The tray of a hot-swap drive slides on this piece along the left wall of its bay. From the tray's centreline, a steel side sheet has its outer face at 35.6 mm and the bay wall is at 37.9 mm. With y rearward from 0.8 mm ahead of the drive and z from the underside, the sheet, 0.5 mm thick, has three dimples, 0.7 mm deep outward and tapering from 5.4 to 4 mm across, with 2.1 mm holes at y = 22, 49 and 76, z = 6.2; nothing may stand past its inner face. Drive screws with heads 4.5 × 0.8 mm sit at y = 10.65 and 87.25, z = 3.7. The bay's groove, from y = 9 back, suits a 10 mm height from z = 1.2, with play to take up. A lever's hook swings out at y = -7.8 to -2, z = 3.6 to 11.9, and a sprung earth contact bulges outward round y = 2.6, z = 4.2 to 12.6. Make 300,000 a year, in V-0 material.

Sliding and many small features in 2.3 mm of width suit a moulding. I choose PC-ABS V0, 2.2 mm thick, in a two-plate mould that opens sideways, so all slots, recesses and pegs lie along one pull.

Three 2 mm pegs pass through the sheet's dimples. Their melted heads, 3.2 mm across and 0.7 mm high, sit in the dimples and finish flush with the inner face. Recesses 1 mm deep take the screw heads and leave a 1.2 mm floor under them.

A bowed rib on each edge stands 0.9 mm proud and takes up the groove's play. It is 1.05 mm thick, with a 1 mm slot behind it so that it can spring. At the front, two horns pass above and below the lever's hook, and a window lets the earth contact through. The rear 6 mm taper by 1 mm to lead into the bay.

CAD program (CadQuery, mm):

```python
"""Left rail, drawn with its pegs' heads melted.

The mould makes them plain: 2 across, 2.43 long from their seats, with a 0.4 chamfer at the tip.
"""

from math import cos, radians, sin, sqrt, tan
import cadquery as cq

DRIVE_W, DRIVE_L = 69.85, 100.45
DRIVE_Y = 0.8  # the drive's front end: air leaves the vents through the gap ahead of it
SHEET = 0.5
LINER_T = 0.4
PAD_H = 0.3
SCREWS = [(DRIVE_Y + DRIVE_L - from_connector, LINER_T + PAD_H + 3) for from_connector in (90.6, 14)]  # M3 side holes (y, z)
SCREW_HOLE = 3.4
SCREW_HEAD = 4.5  # four M3 x 3.5 are packed loose: they enter the drive less than 2, and their heads, 0.8 high, lie within the rails' edges
HEIGHT = 15.5
LINER_X = (DRIVE_W + 0.35) / 2
RAIL_IN, RAIL_T = LINER_X + SHEET, 2.2
RAIL_OUT = RAIL_IN + RAIL_T
RAIL_LOW = 1.2
LEFT_TOP = 11.2
BLOCK_TOP = 15.1
BLOCK_LOW, BLOCK_END, RAMP_END = 2, 5, 8.5
LEFT_END = 97.5
PRONG_END = 100
NOSE = 4.5
FLOOR = 1.2
HEAD_R = SCREW_HEAD / 2 + 0.25
BOW_Y, BOW_R, BOW_RISE, BOW_T, BOW_SLOT, BOW_ANGLE, GROOVE_Y = 23.5, 45, 0.9, 1.05, 1, 18, 17.2
FORK_ROOT, FORK_SLOTS = 94, [(81, 7.6, 9.2), (91.2, 3.6, 5.2)]  # start of the groove, its lower and upper edge
BEVEL, BEVEL_Y, TIP_STEP = 0.5, 34, 0.3
WINDOW, BAR_Y, HORN_LOW = (-0.2, 5.5, 3.8, 13), -1.4, 3.1
HORN = [(-RAIL_OUT, BAR_Y), (-RAIL_OUT, -2.2), (-35, -4.6), (-33.9, -4.6), (-33.9, -2.4), (-RAIL_IN, BAR_Y)]
PEG_D = 2
LEFT_PEGS = [(y, (RAIL_LOW + LEFT_TOP) / 2) for y in (22, 49, 76)]
HEAD_D, DIMPLE_D, DIMPLE_H = 3.2, 4, 0.7  # the left liner's dimples are as deep as a head is high
CONTACT_T = 0.15
CONTACT_CREST = (-RAIL_OUT - 0.35, 2.6)
CONTACT_FLANK = 24
BAR_ROOM = 1.15
CONTACT_ROOT, CONTACT_KNEE = [(x, CONTACT_CREST[1] + way * (x - CONTACT_CREST[0]) / tan(radians(CONTACT_FLANK)))
                              for x, way in ((-RAIL_IN - CONTACT_T / 2, 1), (-RAIL_IN - BAR_ROOM + CONTACT_T / 2, -1))]
CONTACT_END = 9.4


def side(x):
    """Workplane (y, z) that faces +x."""
    return cq.Workplane("YZ", origin=(x, 0, 0))


def front(y):
    """Workplane (x, z) that faces the aisle."""
    return cq.Workplane("XZ", origin=(0, y, 0))


def level(z):
    """Workplane (x, y) at a height."""
    return cq.Workplane("XY", origin=(0, 0, z))


def panel(u0, u1, v0, v1, depth=RAIL_T):
    """A block by its edges in y and z, from the rail's outer face inward."""
    return cq.Workplane("XY").box(depth, u1 - u0, v1 - v0, centered=False).translate((-RAIL_OUT, u0, v0))


def bow(edge, way):
    """A sprung rib on a rail's edge, and the slot that frees it."""
    def at(r, angle):
        return BOW_Y + r * sin(angle), edge + way * (BOW_RISE - BOW_R + r * cos(angle))

    chord = sqrt(BOW_R**2 - (BOW_R - BOW_RISE)**2)
    rib = (
        side(-RAIL_OUT)
        .moveTo(BOW_Y - chord, edge)
        .threePointArc((BOW_Y, edge + way * BOW_RISE), (BOW_Y + chord, edge))
        .close()
        .extrude(RAIL_T)
    )
    outer, inner, half = BOW_R - BOW_T, BOW_R - BOW_T - BOW_SLOT, radians(BOW_ANGLE / 2)
    slot = (
        side(-RAIL_OUT)
        .moveTo(*at(outer, -half))
        .threePointArc(at(outer, 0), at(outer, half))
        .tangentArcPoint(at(inner, half), relative=False)
        .threePointArc(at(inner, 0), at(inner, -half))
        .tangentArcPoint(at(outer, -half), relative=False)
        .close()
        .extrude(RAIL_T)
    )
    return rib, slot


def contact_room():
    """The side contact's room inside the left rail."""
    bar, root = -RAIL_IN - BAR_ROOM, -RAIL_IN - CONTACT_T - 0.05
    return (
        level(WINDOW[2])
        .polyline([(-RAIL_IN, BAR_Y), (bar, BAR_Y), (bar, CONTACT_KNEE[1] - 0.1), (CONTACT_CREST[0] - CONTACT_T, CONTACT_CREST[1]),
                   (root, CONTACT_ROOT[1] + 0.1), (root, CONTACT_END + 0.1), (-RAIL_IN, CONTACT_END + 0.1)])
        .close()
        .extrude(WINDOW[3] - WINDOW[2])
    )


tip, _, prong = FORK_SLOTS[0]
rail = (
    side(-RAIL_OUT)
    .polyline([(BAR_Y, BLOCK_LOW), (BLOCK_END - 1, BLOCK_LOW), (BLOCK_END, RAIL_LOW), (LEFT_END - NOSE, RAIL_LOW), (LEFT_END, RAIL_LOW + 1.3), (LEFT_END, prong),
               (PRONG_END, prong), (PRONG_END, prong + 1), (LEFT_END - NOSE, LEFT_TOP), (RAMP_END, LEFT_TOP), (BLOCK_END, BLOCK_TOP), (BAR_Y, BLOCK_TOP)])
    .close()
    .extrude(RAIL_T)
)
for edge, way in ((LEFT_TOP, 1), (RAIL_LOW, -1)):
    rib, slot = bow(edge, way)
    rail = rail.union(rib).cut(slot)
rail = rail.cut(panel(*WINDOW))
for _, low, high in FORK_SLOTS:
    rail = rail.cut(panel(FORK_ROOT, LEFT_END, low, high))

# grooves that run out into the fork
for start, low, high in FORK_SLOTS:
    rail = rail.cut(panel(start, LEFT_END, low, high, RAIL_T - FLOOR))

# the upper prong is set back
rail = rail.cut(panel(tip, PRONG_END, prong, LEFT_TOP, TIP_STEP))

# bevel along the upper edge
rail = rail.cut(
    front(tip)
    .polyline([(-RAIL_OUT, LEFT_TOP - BEVEL), (BEVEL - RAIL_OUT, LEFT_TOP), (-RAIL_OUT, LEFT_TOP)])
    .close()
    .extrude(tip - BEVEL_Y)
)

# cross groove between the bows
rail = rail.cut(panel(GROOVE_Y, GROOVE_Y + 1.2, RAIL_LOW + 1.1, LEFT_TOP - 1.1, 0.6))

# lead-in
rail = rail.cut(
    level(0)
    .polyline([(-RAIL_OUT, FORK_ROOT), (-RAIL_IN - FLOOR, PRONG_END), (-RAIL_OUT, PRONG_END)])
    .close()
    .extrude(HEIGHT)
)

# seats of the drive screws: an arch for the head and a hole for the shank
rail = rail.cut(
    side(-RAIL_OUT)
    .pushPoints([(y, z - HEAD_R) for y, z in SCREWS])
    .slot2D(4 * HEAD_R, 2 * HEAD_R, 90)
    .extrude(RAIL_T - FLOOR)
)
rail = rail.cut(side(-RAIL_OUT).pushPoints(SCREWS).circle(SCREW_HOLE / 2).extrude(RAIL_T))

rail = rail.cut(contact_room())
for low, high in ((BLOCK_LOW, HORN_LOW), (WINDOW[3], BLOCK_TOP)):
    rail = rail.union(level(low).polyline(HORN).close().extrude(high - low))

# the left liner's dimples, and in each a peg with a flat head behind the sheet
for y, z in LEFT_PEGS:
    dimple = cq.Solid.makeCone(DIMPLE_D / 2 + DIMPLE_H, DIMPLE_D / 2, DIMPLE_H,
                               cq.Vector(-RAIL_IN, y, z), cq.Vector(-1, 0, 0))
    rail = rail.cut(cq.Workplane(obj=dimple))
rail = rail.union(side(-RAIL_IN - DIMPLE_H).pushPoints(LEFT_PEGS).circle(PEG_D / 2).extrude(SHEET))
rail = rail.union(side(-RAIL_IN - DIMPLE_H + SHEET).pushPoints(LEFT_PEGS).circle(HEAD_D / 2).extrude(DIMPLE_H))

result = rail
```
